- A gloved finger turns this handle 90° to switch a dispenser's plug valve between nozzle and bottle. It must pull off without tools for cleaning.
- Heights are from the top of a 13 mm boss on the arm, on the plug's axis.
- The plug's stem is 7 mm across and ends at 4.8 mm. From -0.7 mm up it has two flats, 4.6 mm apart, with their middle 0.3 mm off the axis. A groove 0.4 mm deep runs round it at -6.7 mm.
- Round the stem the boss has a pocket of 5.55 mm radius, 8.3 mm deep and open over 320°. Its end walls are there to stop the turn.
- With the valve open to the nozzle, the handle points to the nozzle and the stem's flats run the same way. Looking from the axis to the nozzle, their middle lies to the right. Seen from above, the handle turns anticlockwise to the bottle, and the pocket's closed 40° lies 115° to 155° anticlockwise from the nozzle. The boss's gate scar is on top of that closed part.
- The arm's back lies about 3 mm below the boss's top beside it, and about 4 mm below at 25 mm out.
- Turning takes about 200 N mm.
- Acid splashes and ethanol wipes; 15 to 40 °C.
- Make 3,000 a year.

Turning the valve takes 200 N mm. With the finger 20 mm out that is 10 N, so the blade reaches 25 mm from the axis. PP is cheap and bends well enough for a snap finger.

The hub's hole copies the stem's off-centre flats, so the lever fits one way only and always shows the true valve position.

A skirt 8 mm long hangs into the boss. It covers 230° of the 320° pocket, which leaves exactly the 90° turn. Two slits divide it into two stop lugs and a spring finger 3.8 mm wide. The finger's barb stands in by 0.4 mm and drops into the stem's groove. It is ramped both ways, so a straight pull frees it.

The blade's underside drops up to 3 mm to follow the arm's back. From below it is cored by a tapering pocket, so it has no thick lump to sink. A slide between the lugs forms the back of the barb.

The part in CadQuery (millimetres):

```python
"""Lever, pointing to the nozzle along -X; z = 0 is the hub's underside, 0.3 mm above the boss's top."""

import math

import cadquery as cq

WALL = 2
SEAM = 0.3
BARB = 0.4
TAPER = 0.55  # degrees of draft on deep walls
LEVER_D, LEVER_H, LEVER_L, LEVER_DROP = 13.5, 6, 25, 3
LUG_R = 5.1
LUG_H = 8
LUG_ARC = 230
FINGER_W = 4
FINGER_L = 7
STEM_D, STEM_AF, STEM_OFFSET, STEM_GRIP = 7, 4.6, 0.3, 5  # the flats lie off centre, so the lever fits one way only


def turned(profile, arc=360):
    """Revolves (r, z) points about the Z axis."""
    return cq.Workplane("XZ").polyline(profile).close().revolve(arc, (0, 0, 0), (0, 1, 0))


def lever_sole():
    return [(-LEVER_L - 1, -LEVER_DROP), (-LEVER_D / 2 - 2.5, -1.6), (-LEVER_D / 2 - 0.5, 0)]


r, bore = LEVER_D / 2, (STEM_D + 0.1) / 2

# blade
sections = []
for x, lean, width, top in ((-3, 0, 8.5, LEVER_H - 0.1), (-LEVER_L, 3, 4.8, LEVER_H - 1.2)):
    height = LEVER_H + 4
    low, high = width / 2, width / 2 - height / math.tan(math.radians(88.5))
    section = (
        cq.Sketch()
        .polygon([(-low, top - height), (low, top - height), (high, top), (-high, top), (-low, top - height)])
        .vertices(">Y")
        .fillet(1.2)
        .reset()
    )
    leaning = cq.Location((0, 0, 0), (0, 1, 0), lean) * cq.Location(cq.Plane.YZ((x, 0, 0)))
    sections.append(section.moved(leaning))
blade = cq.Workplane("XY").placeSketch(*sections).loft()
blade = blade.faces("<X").edges("not <Z").fillet(1)
blade = blade.cut(
    cq.Workplane("XZ")
    .polyline([*lever_sole(), (0, 0), (0, -10), (-LEVER_L - 1, -10)])
    .close()
    .extrude(r, both=True)
)

boss = turned([(0, 0), (r, 0), (r - 0.15, LEVER_H), (r - 1.8, LEVER_H), (r - 2.2, LEVER_H + 0.5), (0, LEVER_H + 0.5)])
boss = boss.edges("%CIRCLE").edges(cq.selectors.RadiusNthSelector(-2)).fillet(1)

core = (
    cq.Workplane("XY", origin=(0, 0, -LEVER_DROP))
    .polyline([(-LUG_R - 0.2, -2), (-LUG_R - 0.2, 2), (WALL - LEVER_L, 0.9), (WALL - LEVER_L, -0.9)])
    .close()
    .extrude(LEVER_H + 0.4, taper=1)
)
piece = blade.union(boss).cut(core)  # cored

scar = turned([(0, 0), (r - 0.5, 0), (r - 0.7, 2 * SEAM), (0, 2 * SEAM)], 360 - LUG_ARC)
piece = piece.cut(scar.rotate((0, 0, 0), (0, 0, 1), 90 + LUG_ARC / 2))  # clears the boss's gate scar

# two slits part this skirt into two stop lugs and a spring finger
draft = LUG_H * math.tan(math.radians(TAPER))
half_gap = math.radians(360 - LUG_ARC) / 2
apex = draft / math.sin(half_gap)
gap_x, gap_y = 3 * r * math.sin(half_gap), apex - 3 * r * math.cos(half_gap)
gap = (
    cq.Workplane("XY", origin=(0, 0, -LUG_H))
    .polyline([(0, apex), (-gap_x, gap_y), (gap_x, gap_y)])
    .close()
    .extrude(LUG_H, taper=TAPER)
)
skirt = turned([(0, 0), (LUG_R, 0), (LUG_R - draft, -LUG_H), (0, -LUG_H)]).cut(gap)
piece = piece.union(skirt)
piece = piece.cut(turned([(0, 0), (bore + 0.05, 0), (bore + 0.15, -LUG_H), (0, -LUG_H)]))

slits = (
    cq.Workplane("XY", origin=(0, 0, -LUG_H))
    .pushPoints([(-(FINGER_W + 1) / 2, r / 2), ((FINGER_W + 1) / 2, r / 2)])
    .rect(1.2, r)
    .extrude(LUG_H, taper=TAPER)
)
piece = piece.cut(slits)

stem = (
    cq.Workplane("XY")
    .circle(bore)
    .extrude(STEM_GRIP)
    .intersect(
        cq.Workplane("XY", origin=(0, STEM_OFFSET, 0)).rect(LEVER_D, STEM_AF + 0.1).extrude(STEM_GRIP)
    )
)
piece = piece.cut(stem)

# its barb is ramped both ways
barb = (
    cq.Workplane("YZ")
    .polyline([
        (bore + 0.2, -LUG_H),
        (bore - BARB, -FINGER_L - 0.1),
        (bore - BARB, 0.25 - FINGER_L),
        (bore + 0.2, 0.6 - FINGER_L),
    ])
    .close()
    .extrude(FINGER_W / 2 - 0.4, both=True)
)

result = piece.union(barb)
```
